Rear part of a drone camera's housing. Origin where the tilt axis (y) crosses the line of sight (x); z is up. A front shell meets it at x = 18, with screws at y, z = ±21.5.

It turns in a yoke with inner faces at y = ±34.5 and 42 mm of radius behind. At +y a 28 x 14 mm motor drives it: the driving face is at y = 20.5, with four M2 threads on a 16 mm circle. The camera's wires come in through its 7 mm hollow shaft. At -y a bearing, 9 x 4 mm, has its outer face at y = -33. A 3 mm peg on the yoke, 20.5 mm behind the axis, reaches in to y = -31.6 and must stop tilt just beyond 30 degrees up and 90 down.

The camera's back is at x = -20, with M2 threads at z = ±20. Behind it come a 32 x 48 x 2 mm heat sink, 5 mm fins over 23.2 x 26 mm, and a 20 x 20 x 6 mm fan, whose lead passes through a 2.4 mm hole in the heat sink. It sheds 4 W. Rain; 120 a year.

Pockets face four ways, and 120 a year pay for no mould, so I sinter it in PA12. It is part of an 80 mm sphere, with 2 mm walls and flats at y = ±33, 1.5 mm inside the yoke.

The motor sits in a cup. A 28.4 mm pilot, 2.5 mm deep, centres it, and the cup is wider beyond, so the rest can't rub. Its four screws are reached by a key through 3.5 mm holes in the opposite wall. The bearing's seat is 0.4 mm oversize, so the bearing can be potted in line with the motor.

A bulkhead behind the heat sink is there to keep outside air from the camera. The fins pass through it, and a baffle round the fan separates two pairs of inlet slots from the outlets beside the fins. All the slots are in the lower half, away from falling rain while the camera looks level.

Left open, the four key holes would let rain in to the camera. I have them filled flush with neutral-cure silicone sealant, which doesn't corrode the electronics, clear of the bearing, once the motor's screws are tight. The bearing is of the kind with rubber seals, as its seat is open to the camera through a 7.5 mm hole. When the camera looks straight down, the slots face up and water stands 2.5 mm deep on the heat sink, so a dry joint there would leak. The heat sink is therefore bedded on the bulkhead in the same sealant, round the fins and both screws. The screws' heads are set in it too, and the hole round the fan's lead is filled. To change the motor, the camera must come out first, as it stands in the key's way, so the sealant in the key holes, on the screws' heads and under the heat sink is cut out and afterwards renewed.

The peg runs in a track 2 mm deep, cut 9 degrees past each end of the tilt range. Four 1.7 mm pilots take the front's tapping screws.

CAD program (build123d, mm):

```python
"""Camera rear shell."""

import functools
import math
from collections import namedtuple
from build123d import *

LEAD_IN = 0.5
PRINT_PLAY = 0.4
DOWEL_D = 3
SERVO_D, SERVO_L, SERVO_BORE, SERVO_CIRCLE, SERVO_LEAD = 28, 14, 7, 16, 8
SERVO_SEAT = SERVO_D + PRINT_PLAY
SERVO_ROOM = 29.4
SERVO_WALL = 2
SERVO_PILOT = 2.5
CHANNEL_W = 5
YOKE_IN = 34.5
BALL_R, BALL_WALL, BALL_FLAT, BALL_SPLIT, BALL_GROOVE_Y = 40, 2, 33, 18, 19
SNOUT, SNOUT_X, LENS_Z, WINDOW_D, WINDOW_T = (57, 32), 36, 13.5, 20, 1
SHELL_SCREWS = [(i * 21.5, j * 21.5) for i in (-1, 1) for j in (-1, 1)]
CAMERA_BACK = -20
CAMERA_SCREW_Z = 20
SINK_BASE = (32, 48, 2)
FIN_COUNT = 7
FIN_PITCH = 3.7
FIN = (1, 26, 5)
FAN_W = 20
BALL_VENTS, BALL_VENT_Y = [(-27, -24.5), (-32.5, -30.5), (-36, -34.5)], (6, 26)  # the outlet, then two inlets
TILT_RANGE = (-30, 90)
PEG_R, PEG_D, PEG_REBATE, PEG_SPARE = 20.5, DOWEL_D, 2, 9  # a peg on the yoke keeps the idle ball from winding up its wires
BEARING_D = 9
BEARING_W = 4
UP = (0, 0, 1)
ON_BASE = (Align.CENTER, Align.CENTER, Align.MIN)
PITCH = {2: 0.4, 2.5: 0.45, 3: 0.5, 4: 0.7, 6: 1}
CLEAR = {2: 2.4, 2.5: 2.9, 3: 3.4, 4: 4.5}
TAPPING_PILOT = 1.7
Bore = namedtuple("Bore", "at way d depth kind", defaults=["drill"])


def circle_of(diameter, count=4, start=45):
    turns = [math.radians(start + 360 * k / count) for k in range(count)]
    return [(diameter / 2 * math.cos(t), diameter / 2 * math.sin(t)) for t in turns]


TILT_STATOR = Plane((0, YOKE_IN, 0), x_dir=UP, z_dir=(0, 1, 0))


def rotor_face(stator):
    return Plane(stator.offset(-SERVO_L).origin, x_dir=stator.x_dir, z_dir=-stator.z_dir)


def servo_bores(face, lead=False, sunk=0):
    """Wire bore and screw holes in the wall behind a motor's face; z of the plane points into that wall."""
    bore = lambda x, y, z, *size: Bore(tuple(face.from_local_coords((x, y, z))), tuple(face.z_dir), *size)
    bores = [bore(0, 0, 0, SERVO_BORE + 0.2, SERVO_WALL + CHANNEL_W, "flat") if sunk else bore(0, 0, 0, SERVO_BORE + 0.2, SERVO_WALL)]
    bores += [bore(x, y, 0, CLEAR[2], SERVO_WALL) for x, y in circle_of(SERVO_CIRCLE)]
    bores += [bore(x, y, SERVO_WALL + sunk, 4.3, sunk, "flat")._replace(way=tuple(-face.z_dir)) for x, y in circle_of(SERVO_CIRCLE) if sunk]
    return bores + [bore(SERVO_LEAD, 0, 0, 4.5, SERVO_WALL)] * lead


def rod(at, way, d, length, mode=Mode.ADD):
    with Locations(Plane(at, z_dir=way)):
        Cylinder(d / 2, length, align=ON_BASE, mode=mode)


def hollow(at, way, d, length):
    rod(at, way, d, length, Mode.SUBTRACT)


def lead_in(at, way, d, size=LEAD_IN):
    with Locations(Plane(at, z_dir=way)):
        Cone(d / 2 + size, d / 2 - size, 2 * size, align=ON_BASE, mode=Mode.SUBTRACT)


def slab(xs, ys, zs, mode=Mode.ADD):
    with Locations((min(xs), min(ys), min(zs))):
        Box(*(abs(b - a) for a, b in (xs, ys, zs)), align=Align.MIN, mode=mode)


def across(width):
    return -width / 2, width / 2


def cut_bores(bores):
    for bore in bores:
        hollow(bore.at, bore.way, bore.d, bore.depth)
        if bore.kind == "blind tap":
            hollow(bore.at, bore.way, bore.d - PITCH[bore.d], bore.depth + 3 * PITCH[bore.d])


def servo_pocket(face, seat=SERVO_SEAT):
    """The motor's room, with a pilot at its floor."""
    hollow(face.origin, -face.z_dir, seat, SERVO_L)
    hollow(face.offset(-SERVO_PILOT).origin, -face.z_dir, SERVO_ROOM, SERVO_L - SERVO_PILOT)
    lead_in(face.offset(-SERVO_PILOT).origin, face.z_dir, seat)


@functools.cache
def ball_body(inset=0):
    with BuildPart() as body:
        with BuildSketch(Plane.YZ):
            SlotOverall(SNOUT[0] - 2 * inset, SNOUT[1] - 2 * inset, rotation=90)
        extrude(amount=SNOUT_X - inset)
        fillet(body.edges().group_by(Axis.X)[-1], 2.5 - inset)
        with BuildPart():
            Sphere(BALL_R - inset, rotation=(90, 0, 0))
            slab((-BALL_R, SNOUT_X - 3 - inset), across(2 * (BALL_FLAT - inset)), across(2 * BALL_R + 2), Mode.INTERSECT)
    return body.part


@functools.cache
def camera_shell():
    tilt_face, bulkhead = rotor_face(TILT_STATOR), CAMERA_BACK - SINK_BASE[2]
    fan = bulkhead - FIN[2]
    with BuildPart() as room:
        add(ball_body(BALL_WALL))
        hollow(tilt_face.offset(SERVO_WALL).origin, (0, 1, 0), SERVO_ROOM + 3, BALL_R)  # motor cup
        hollow((0, -BALL_FLAT + BEARING_W + 1.5, 0), (0, -1, 0), 22, BALL_R)  # bearing boss
        hollow((0, PEG_REBATE + BALL_WALL - BALL_FLAT, 0), (0, -1, 0), 2 * BALL_R, BALL_R)  # wall behind the peg's track
        for y, z in SHELL_SCREWS:
            hollow((BALL_SPLIT - 8, 1.1 * y, 1.1 * z), (1, 0, 0), 12, BALL_R)
        for wall in ((bulkhead - BALL_WALL, bulkhead), (fan - 2.2, fan - 1)):  # bulkhead, and the baffle round the fan
            slab(wall, across(2 * BALL_R), across(2 * BALL_R), Mode.SUBTRACT)
        for z in across(2 * CAMERA_SCREW_Z):
            hollow((bulkhead, 0, z), (-1, 0, 0), 7, BALL_R)
    with BuildPart() as shell:
        add(ball_body())
        add(room.part, mode=Mode.SUBTRACT)
        servo_pocket(tilt_face)
        cut_bores(servo_bores(tilt_face))
        slab((fan, bulkhead), across(FIN_COUNT * FIN_PITCH - 2), across(FIN[1] + 0.6), Mode.SUBTRACT)  # the heat sink is bedded in sealant round this opening
        slab((fan - 3, fan), across(FAN_W + 0.6), across(FAN_W + 0.6), Mode.SUBTRACT)
        for vent in BALL_VENTS:
            for side in (-1, 1):
                slab(vent, [side * y for y in BALL_VENT_Y], (-BALL_R, 0), Mode.SUBTRACT)
        hollow((0, -BALL_FLAT, 0), (0, 1, 0), BEARING_D + PRINT_PLAY, BEARING_W)  # the bearing is potted in line with the motor
        hollow((0, -BALL_FLAT, 0), (0, 1, 0), BEARING_D - 1.5, 2 * BEARING_W)
        lead_in((0, -BALL_FLAT, 0), (0, 1, 0), BEARING_D + PRINT_PLAY, 0.3)
        with BuildSketch(Plane.XZ.offset(BALL_FLAT - PEG_REBATE)):  # the peg's track
            sweep_of_peg = map(math.radians, (TILT_RANGE[0] - PEG_SPARE, sum(TILT_RANGE) / 2, TILT_RANGE[1] + PEG_SPARE))
            Polygon((0, 0), *((-BALL_R * math.cos(t), -BALL_R * math.sin(t)) for t in sweep_of_peg), align=None)
            Circle(PEG_R - PEG_D / 2 - 0.8, mode=Mode.SUBTRACT)
        extrude(amount=PEG_REBATE, mode=Mode.SUBTRACT)
        for x, z in circle_of(SERVO_CIRCLE):  # the key's way to the tilt motor's screws, then filled with sealant
            hollow((x, -BALL_FLAT, z), (0, 1, 0), 3.5, 2 * BEARING_W)
        for z in across(2 * CAMERA_SCREW_Z):
            hollow((bulkhead, 0, z), (-1, 0, 0), CLEAR[2], BALL_R)
            hollow((bulkhead - BALL_WALL, 0, z), (-1, 0, 0), 4.6, BALL_R)
        for z in (-LENS_Z, LENS_Z):
            hollow((SNOUT_X, 0, z), (-1, 0, 0), WINDOW_D + 0.3, WINDOW_T)
            hollow((SNOUT_X, 0, z), (-1, 0, 0), WINDOW_D - 3, 2 * BALL_WALL)
        for y, z in SHELL_SCREWS:
            hollow((BALL_SPLIT, y, z), (-1, 0, 0), TAPPING_PILOT, 6)
            hollow((BALL_SPLIT, y, z), (1, 0, 0), CLEAR[2], BALL_R)
            hollow((BALL_SPLIT + 2, y, z), (1, 0, 0), 4.6, BALL_R)
        with Locations(Plane.XZ.offset(BALL_GROOVE_Y), Plane.XZ.offset(-BALL_GROOVE_Y)):
            Torus(math.sqrt(BALL_R ** 2 - BALL_GROOVE_Y ** 2), 0.6, mode=Mode.SUBTRACT)
    return shell.part


keep = Keep.BOTTOM

with BuildPart() as half:
    add(camera_shell())
    split(bisect_by=Plane.YZ.offset(BALL_SPLIT), keep=keep)

result = half.part
```
